- Hollow shaft of a servo motor in a robot wrist: up to 3,000 rpm, 0.57 N m, 50 N of thrust either way.
- Datum: the wave generator's front face. Sizes run backward.
- Wave generator: 0 to 6.2 mm, bore 19 mm with two flats 17.5 mm apart.
- Bearings 20 × 27 × 4 mm: the front one at 9 to 13 mm takes the thrust, the rear one at 35.1 to 39.1 mm is pushed forward by a spring.
- Rotor: bore 26 mm, 14.5 to 32.5 mm, glued.
- Brake hub: 46 to 52 mm, flats 17.5 mm apart.
- Encoder ring: bore 19 mm, 53.1 to 58.1 mm, one set screw. A circuit board begins at 59.5 mm.
- A 10 mm cable tube passes through, turning at joint speed. It needs a 10 × 15 × 4 mm bearing at 49.1 to 53.1 mm and a 10 × 15 × 3 mm seal at the front end.
- The next part ahead is at −9 mm.
- 1,500 a year.

Everything that spins sits on this shaft, so its seats must share one axis. It is turned from 42CrMo4, the flats are milled, and the outer seats are ground in one holding, by the shaft's ends. The tube bearing's seat is inside, so it is ground in a second holding, set true to the bearing journals. The steel also suits the thin places: between the rear flats and the tube bearing's bore only 1.25 mm is left.

The rotor goes on from the front over 25.95 mm, against a collar. The 0.05 mm is for glue. Each bearing has a light press on a 20.01 mm journal no longer than its seat needs, and slides freely up to it over 19.96 mm. The front bearing is trapped between a shoulder and a snap ring's groove, so it takes thrust both ways.

The wave generator sits on two flats between a step and a circlip's groove. Two flats at the rear drive the brake hub and also meet the encoder's set screw.

The bore is 13 mm, 1.5 mm clear of the tube all round. It opens to 15 mm at both ends for the seal and the bearing.

The model, in FreeCAD:

```python
"""Wrist motor shaft. z runs backward, and the wave generator's front face is at z = 17."""

import FreeCAD as App
import Part
from FreeCAD import Vector

FIT, BOND, LEAD_IN = 0.04, 0.05, 0.5  # play of a pilot and a bonded seat; chamfer
SNUG = 0.02
END_PLAY = 0.1  # beside a snap ring or collar
PRESS = 0.01
PLATE_T = 3
RING_T = 5
RING_GAP = 1.4


class WRIST:
    cam_z, cam_h = 17, 6.2
    shaft, shaft_bore, flats, nose, clip, land = 20, 13, 17.5, 19, (18, 1.2), 1.6
    bearing, tube_bearing, nose_seal = (27, 4), (15, 4), (15, 3)  # outer diameter and width
    front_bearing, rear_bearing, snap_t, shaft_groove, rotor_z = 26, 52.1, 1.2, 19.2, 31.5
    wave_high = 1.4
    stack, rotor_bore, deck = 14, 26, 53.5
    brake_h, pillar = 12, 20

    cam_top, tip_z, rotor_top = cam_z + cam_h, cam_z - clip[1] - land, rotor_z + stack + 4
    snap_z = front_bearing - snap_t
    brake_z = rear_bearing + bearing[1] + wave_high
    disc_z = brake_z + brake_h - 4
    flats_z, board_z = disc_z - 3, deck + PLATE_T + pillar
    shaft_end = board_z - RING_GAP
    ring_z = shaft_end - RING_T
    tube_bearing_z = ring_z - tube_bearing[1]


def outline(corners):
    """A closed face in the XZ plane. A corner's third number is a chamfer, given as negative."""
    points = []
    for i, (x, z, *size) in enumerate(corners):
        corner = Vector(x, 0, z)
        if not size:
            points.append(corner)
            continue
        for neighbour in (corners[i - 1], corners[(i + 1) % len(corners)]):
            along = Vector(neighbour[0], 0, neighbour[1]) - corner
            along.normalize()
            points.append(corner + along * -size[0])
    return Part.Face(Part.makePolygon(points + points[:1]))


def ring(bore, outer, z0, z1):
    """A plain ring."""
    base = Vector(0, 0, z0)
    return Part.makeCylinder(outer / 2, z1 - z0, base).cut(Part.makeCylinder(bore / 2, z1 - z0, base))


def motor_shaft_outline(j):
    r, step, hub, cam_seat, ring_seat = (j.shaft - FIT) / 2, j.shaft / 2 + 1.2, (j.rotor_bore - BOND) / 2, (j.nose + PRESS) / 2, (j.nose - SNUG) / 2
    journal, front, rear = (j.shaft + PRESS) / 2, j.front_bearing + j.bearing[1], j.rear_bearing + j.bearing[1]  # the bearings slide as far as their journals
    bore, seal, seal_floor, bearing = j.shaft_bore / 2, j.nose_seal[0] / 2, j.tip_z + j.nose_seal[1], (j.tube_bearing[0] - PRESS) / 2
    return [(seal, j.tip_z, -0.3), (cam_seat, j.tip_z, -0.3), (cam_seat, j.cam_top), (r, j.cam_top, -0.2), (r, j.front_bearing), (journal, j.front_bearing), (journal, front), (step, front),
            (step, j.rotor_z), (hub, j.rotor_z, -LEAD_IN), (hub, j.rotor_top), (hub + 1.5, j.rotor_top), (hub + 1.5, j.rotor_top + 1), (step, j.rotor_top + 1), (step, j.rear_bearing),
            (journal, j.rear_bearing), (journal, rear), (r, rear), (r, j.ring_z, -0.2), (ring_seat, j.ring_z), (ring_seat, j.shaft_end, -0.3),
            (bearing, j.shaft_end, -0.3), (bearing, j.tube_bearing_z), (bore, j.tube_bearing_z), (bore, seal_floor), (seal, seal_floor)]


j = WRIST

part = outline(motor_shaft_outline(j)).revolve(Vector(0, 0, 0), Vector(0, 0, 1), 360)
part = part.cut(ring(j.clip[0], j.shaft + 2, j.cam_z - j.clip[1] - 0.1, j.cam_z))  # DIN 471 groove
part = part.cut(ring(j.shaft_groove, j.shaft + 2, j.snap_z - END_PLAY, j.front_bearing))  # snap ring's groove
for z in (j.cam_top - j.shaft, j.flats_z):  # two flats for the wave generator, two for the brake disc and the encoder's set screw
    for y in (j.flats / 2, -j.flats / 2 - 4):
        part = part.cut(Part.makeBox(j.shaft, 4, j.shaft, Vector(-j.shaft / 2, y, z)))

result = part.removeSplitter()
Part.show(result)
```
